Job: close the rear half of a drone's electronics bay against meltwater and carry its satellite antenna. Datum: deck top at the centre between the rotors, tail toward +y, sizes in mm.

- The deck's half width is 57 at the seam, 42 at y = 26, 41 at 92, 22 at 157 and 12 at 168. M3 screws come up at (±28, 112) and (±17, 144).
- A canopy, 82 wide and 51 high with a 1.3 wall, ends at y = −23.4. Water enters this seam, with an autopilot right behind it.
- Over y = ±23 a bridge leaves 85 between its legs and 52 of height.
- The autopilot's top is at 29; a radio, 36 x 30 x 12, sits at y = 78 and a receiver, 32 x 30 x 9, at 118.
- The antenna is 24.5 across, on an SMA bulkhead socket (6.35 thread). Its seat is at y = 148, 27.5 high, leaning back 20 degrees.
- Arm leads leave on both sides at y = 41, antenna leads of 1.8 at y = 8. The cover goes on after the leads are plugged.
- Three a year.

Water at the seam matters most here, because the autopilot lies directly behind it. The cover therefore carries its own gutter: a channel 1.2 mm deep that reaches 3.3 mm under the canopy's rim and runs from one side of the deck over the crown to the other. Drips follow it down to the deck, where it ends inside both shells. The 0.4 mm seam is no sure way out, since surface tension can hold it shut, so the canopy's designer is asked for a notch in the rim, 2 mm long and 4 mm high, at each foot of the gutter. The gutter drains reliably only once the canopy has them.

That channel, the curved shell and a tilted antenna well in one piece call for powder printing, in PA12. The wall is 1.3 mm. The section stays inside the bridge, then tapers with the deck to the tail.

The antenna stands in a round well with 0.4 mm of play all round and a 2.5 mm floor, bored 6.5 mm for the socket. Without a drain, water would stand nearly 4 mm deep at its low rear edge, and the socket's bore begins only 3.2 mm above that edge, so it would seep into the bay. A 3 mm drain therefore leads from that edge out through the tail, with a 1.3 mm wall round it where it crosses the bay. It drops 16 mm, because surface tension can hold about 10 mm of water in a bore of that size. The arches for arm and antenna leads are open at the bottom, so the cover drops over leads that are already plugged. The sides have no other openings: a further arch, or vents on the sloping shoulder, where water runs down, would let meltwater into the bay. Vents would hardly cool it either. When the bay is 25 degrees warmer than the air outside, the wall sheds about 2.5 W (0.025 m² at 4 W/m²K, with still air on both faces), and four vents of 3 x 7 mm would add only 0.3 W. Four bosses take M3 inserts from below, which keeps screw holes out of the weather.

The part in CadQuery (millimetres):

```python
"""Rear cover. Here z = 0 is the deck's underside, 2 below the datum on its top."""

import math
import cadquery as cq

M3_INSERT = 4
PLATE_T = 2
SEAM = -23.2  # at the bridge's front edge, so that the canopy lifts off by itself
REAR_ROWS = [(SEAM + 0.2, 41, 51), (0, 41, 49), (30, 41, 50), (60, 40, 50), (90, 39, 48), (120, 33, 42), (145, 24, 36), (158, 19, 30), (164, 13, 23), (166, 9, 16)]
SHELL_WALL, SHELL_FULL = 1.3, 2.7
GUTTER_L, GUTTER_DEEP, GUTTER_LIP, GUTTER_PLAY = 3.5, 1.2, 1.2, 0.4  # the rear cover reaches under the canopy's rim and leads water off to the sides
REAR_SCREWS = [(s * x, y) for x, y in ((28, 112), (17, 144)) for s in (-1, 1)]
BOSS_D, BOSS_H = 9, 7
ARM_ARCH = (41, 22, 11)  # station, width, height
HELIX_AT = (148, 29.5)
HELIX_TILT = 20
HELIX_D = 24.5
SHELF_T = 2.5
SMA_HOLE = 6.5
DRAIN_D, DRAIN_L = 3, 24  # long enough to pass through the tail
COAX_ARCH = (8, 4, 5)  # open below, so that cover and bridge lift off the leads: station, width, height


def hoop(y, half, high, base):
    """The shell's section at station y: a full-shouldered arch that stands on the deck."""
    turns = [k * math.pi / 400 for k in range(401)]
    fine = [cq.Vector(half * math.copysign(abs(math.cos(t)) ** (2 / SHELL_FULL), math.cos(t)), y, base + high * (math.sin(t) ** (2 / SHELL_FULL) if 0 < k < 400 else 0)) for k, t in enumerate(turns)]
    run = [0.0]
    for a, b in zip(fine, fine[1:]):
        run.append(run[-1] + (b - a).Length)
    points = [fine[0]]
    for k in range(1, 12):
        s = run[-1] * k / 12
        i = sum(r <= s for r in run) - 1
        points.append(fine[i] + (fine[i + 1] - fine[i]) * ((s - run[i]) / (run[i + 1] - run[i])))
    points.append(fine[-1])
    ways = [cq.Vector(0, 0, way * run[-1] / 12) for way in (1, -1)]
    crown = cq.Edge.makeSpline(points, tangents=ways, parameters=[float(k) for k in range(13)], scale=False)
    return cq.Wire.assembleEdges([crown, cq.Edge.makeLine(fine[-1], fine[0])])


def even(rows, count=22):
    """Rows at even steps, on curves that pass through the given ones and never overshoot them."""
    steps = [math.hypot(b[0] - a[0], max(abs(b[1] - a[1]), abs(b[2] - a[2]))) for a, b in zip(rows, rows[1:])]
    rates = [[(v - u) / h for u, v in zip(a, b)] for a, b, h in zip(rows, rows[1:], steps)]
    slopes = [rates[0], *([2 * p * q / (p + q) if p * q > 0 else 0 for p, q in zip(a, b)] for a, b in zip(rates, rates[1:])), rates[-1]]
    out = []
    for i in range(count):
        s, k = i * sum(steps) / (count - 1), 0
        while k < len(steps) - 1 and s > steps[k]:
            s, k = s - steps[k], k + 1
        t, h = s / steps[k], steps[k]
        out.append([(1 + 2 * t) * (1 - t) ** 2 * a + t * (1 - t) ** 2 * h * p + t * t * (3 - 2 * t) * b + t * t * (t - 1) * h * q for a, b, p, q in zip(rows[k], rows[k + 1], slopes[k], slopes[k + 1])])
    return out


def hull(rows, wall=0.0):
    """The smooth body through the rows; with a wall, the room inside it, open below and at the wide end."""
    if wall:
        near = [(rows[max(k - 1, 0)], rows[min(k + 1, len(rows) - 1)]) for k in range(len(rows))]
        rows = [(r[0], *(r[i] - wall * math.hypot(1, (b[i] - a[i]) / (b[0] - a[0])) + (i - 1) for i in (1, 2))) for r, (a, b) in zip(rows, near)]
        rows = rows[1:] if rows[0][1] < rows[-1][1] else rows[:-1]
        rows = [(SEAM - math.copysign(1, sum(r[0] for r in rows)) if abs(y - SEAM) < 1 else y, half, high) for y, half, high in rows]
    return cq.Workplane(obj=cq.Solid.makeLoft([hoop(*row, PLATE_T - bool(wall)) for row in even(rows)]))


def shell_bosses(rows, places):
    return (
        cq.Workplane("XY", origin=(0, 0, PLATE_T))
        .pushPoints([(x + math.copysign(BOSS_D / 2, x), y) for x, y in places])
        .slot2D(2 * BOSS_D, BOSS_D)
        .extrude(BOSS_H)
        .intersect(hull(rows, SHELL_WALL / 2))
    )


def side_arch(station, width, height):
    return (
        cq.Workplane("XY", origin=(0, station, 0))
        .box(120, width, PLATE_T + height, centered=(True, True, False))
        .edges("|X and >Z")
        .fillet(min(width / 2, height) - 0.5)
    )


def gutter():
    """A channel under the seam, from one side of the deck over the crown to the other."""
    start, half, high = REAR_ROWS[0]

    def band(inset, near, far):
        section = hoop(near, half - inset, high - inset, PLATE_T)
        return cq.Workplane(obj=cq.Solid.extrudeLinear(section, [], cq.Vector(0, far - near, 0)))

    lip, floor, front = SHELL_WALL + GUTTER_PLAY, SHELL_WALL + GUTTER_PLAY + GUTTER_DEEP, SEAM - GUTTER_L
    return (
        band(SHELL_WALL / 2, start + 0.5, start + 0.5 + GUTTER_LIP)
        .union(band(floor, front, start + 1))
        .union(band(lip, front, front + GUTTER_LIP))
        .cut(band(floor + GUTTER_LIP, front - 1, start + 5))
    )


HELIX = cq.Location((0, *HELIX_AT), (1, 0, 0), -HELIX_TILT)
DRAIN = HELIX * cq.Location((0, (HELIX_D - DRAIN_D) / 2, 0), (1, 0, 0), -135)  # from the well's low rear edge, steeply down, so that surface tension can't hold it shut
helix_plane, drain_plane = cq.Plane(HELIX), cq.Plane(DRAIN)

drain_wall = cq.Workplane(drain_plane).circle(DRAIN_D / 2 + SHELL_WALL).extrude(DRAIN_L)
cover = hull(REAR_ROWS).cut(hull(REAR_ROWS, SHELL_WALL).cut(drain_wall))  # leaves a wall round the drain
cover = cover.union(gutter()).union(shell_bosses(REAR_ROWS, REAR_SCREWS))
cover = cover.cut(cq.Workplane("XY", origin=(0, 0, PLATE_T)).pushPoints(REAR_SCREWS).circle(M3_INSERT / 2).extrude(BOSS_H))
for opening in (ARM_ARCH, COAX_ARCH):
    cover = cover.cut(side_arch(*opening))

# well for the helix antenna
well = cq.Workplane(helix_plane).workplane(offset=-SHELF_T).circle(HELIX_D / 2 + 2).extrude(15)
cover = cover.union(well.intersect(hull(REAR_ROWS, SHELL_WALL / 2)))
cover = cover.cut(cq.Workplane(helix_plane).circle(HELIX_D / 2 + 0.4).extrude(24))
cover = cover.cut(cq.Workplane(helix_plane).cylinder(10, SMA_HOLE / 2))
cover = cover.cut(cq.Workplane(drain_plane).cylinder(2 * DRAIN_L, DRAIN_D / 2))  # its upper half lies in the open well

result = cover
```
